Cover plate on the camera housing at the nose of a factory cart; a laser scanner looks out just above it. Datum: on the floor midway between the drive wheels; y rearward, z up, in mm.
- Top face at z = 139, inside an upright steel band 1.5 thick. The band's outer line runs through (±60, -256), (±163, -195), (±235, -195) and (±235, -157.8). Its inside bend radii are 6, and 1.5 at the outermost two.
- The scanner's base, 52 square, centred at y = -226, comes up from below and ends level with the top face.
- A bulkhead's front face stands at y = -160. M4 screws come through it from behind at x = ±208, z = 126.
- Nothing may stand above z = 139.
- Painted surroundings, indoors. 200 a year.

Nothing may rise into the scanner's view, so every fixing goes below the plate. I cut it from 1.5 mm DC01, the band's own gauge, which suits a thin weld dressed flush. Its outline follows the band's inner face, so its top ends level with the band's edge.

At the rear it stops 0.8 mm short of the bulkhead, room for paint on both. Two tabs, 24 mm wide and 20 high, bend down there and lie against the bulkhead. Each has a 5.4 mm hole for an M4 clinch nut, because nobody can hold a loose nut inside the closed housing. Relief cuts beside the tabs keep the bends clean.

The scanner's opening is 55 mm wide, 1.5 mm clear on each side, with 3 mm behind the base. It runs out through the front edge: the band is only 2.5 mm ahead of the base, so with 1.5 mm clear there too, just a 1 mm sliver would remain.

The part in FreeCAD (millimetres):

```python
"""Fascia top."""

import math

import FreeCAD as App
import Part
from FreeCAD import Vector

SKIN = 1.5
SEAM = 0.8
CLINCH = {3: (4.2, 6.3, 1.5), 4: (5.4, 7.9, 2), 5: (6.4, 8.7, 2), 6: (8.7, 11, 4)}  # self-clinching nuts: hole, body, height
HALF_W = 235
FASCIA_Z = 139
BULKHEAD_Y = 160  # the back wall of the lidar slot
FACET_IN, FACET_OUT, FACET_R = (60, -256), (163, -195), 6  # the ends of the fascia's angled face, and their blends
TAB_X, TAB_W, TAB_H, TAB_HOLE = 208, 24, 20, 13  # the covers' fixing tabs
LIDAR_Y = -226
LIDAR_BASE = 52


def headings(path):
    return [(Vector(*b) - Vector(*a)).normalize() for a, b in zip(path, path[1:])]


def left_of(path, distance):
    ways = headings(path)
    lefts = [Vector(-w.y, w.x, 0) for w in (ways[0], *ways, ways[-1])]
    return [Vector(*p) + (a + b) * (distance / (1 + a.dot(b))) for p, a, b in zip(path, lefts, lefts[1:])]


def rounded(points, radii):
    """The face inside a closed outline, with a radius for each corner (0 leaves it sharp)."""
    edges, starts, ends = [], [], []
    for k, (p, r) in enumerate(zip(points, radii)):
        if not r:
            starts.append(p)
            ends.append(p)
            continue
        a = (points[k - 1] - p).normalize()
        b = (points[(k + 1) % len(points)] - p).normalize()
        half = a.getAngle(b) / 2
        start = p + a * (r / math.tan(half))
        end = p + b * (r / math.tan(half))
        middle = p + (a + b).normalize() * (r / math.sin(half) - r)
        starts.append(start)
        ends.append(end)
    for k, r in enumerate(radii):
        if r:
            p = points[k]
            a = (starts[k] - p).normalize()
            b = (ends[k] - p).normalize()
            half = a.getAngle(b) / 2
            middle = p + (a + b).normalize() * (r / math.sin(half) - r)
            edges.append(Part.Arc(starts[k], middle, ends[k]).toShape())
        edges.append(Part.LineSegment(ends[k], starts[(k + 1) % len(points)]).toShape())
    return Part.Face(Part.Wire(edges))


def plate(points, radii):
    """A level sheet with its top at the fascia's face."""
    face = rounded(points, radii)
    face.translate(Vector(0, 0, FASCIA_Z - SKIN))
    return face.extrude(Vector(0, 0, SKIN))


FASCIA_HALF = [FACET_IN, FACET_OUT, (HALF_W, FACET_OUT[1]), (HALF_W, -BULKHEAD_Y - SEAM)]
FASCIA_PATH = [(-x, y) for x, y in FASCIA_HALF[::-1]] + FASCIA_HALF
FASCIA_RADII = [0, SKIN, FACET_R + SKIN, FACET_R, FACET_R, FACET_R + SKIN, SKIN, 0]

top = plate(left_of(FASCIA_PATH, SKIN), FASCIA_RADII)

# two tabs, bent down at the bulkhead
root = -BULKHEAD_Y - 5
for x in (TAB_X, -TAB_X):
    top = top.cut(Part.makeBox(TAB_W + 4, 10, 10, Vector(x - TAB_W / 2 - 2, root, FASCIA_Z - 5)))
    section = [
        (root, FASCIA_Z),
        (-BULKHEAD_Y, FASCIA_Z),
        (-BULKHEAD_Y, FASCIA_Z - TAB_H),
        (-BULKHEAD_Y - SKIN, FASCIA_Z - TAB_H),
        (-BULKHEAD_Y - SKIN, FASCIA_Z - SKIN),
        (root, FASCIA_Z - SKIN),
    ]
    tab = rounded([Vector(x - TAB_W / 2, y, z) for y, z in section], [0, 2 * SKIN, 0, 0, SKIN, 0])
    tab = tab.extrude(Vector(TAB_W, 0, 0))
    tab = tab.cut(Part.makeCylinder(CLINCH[4][0] / 2, SKIN, Vector(x, -BULKHEAD_Y, FASCIA_Z - TAB_HOLE), Vector(0, -1, 0)))
    top = top.fuse(tab).removeSplitter()

# the lidar's opening
half_x, half_y = (LIDAR_BASE + 3) / 2, (LIDAR_BASE + 10) / 2
corners = [(-half_x, -half_y), (half_x, -half_y), (half_x, half_y), (-half_x, half_y)]
top = top.cut(plate([Vector(x, LIDAR_Y - 2 + y, 0) for x, y in corners], [3] * 4))

result = top.removeSplitter()
Part.show(result)
```
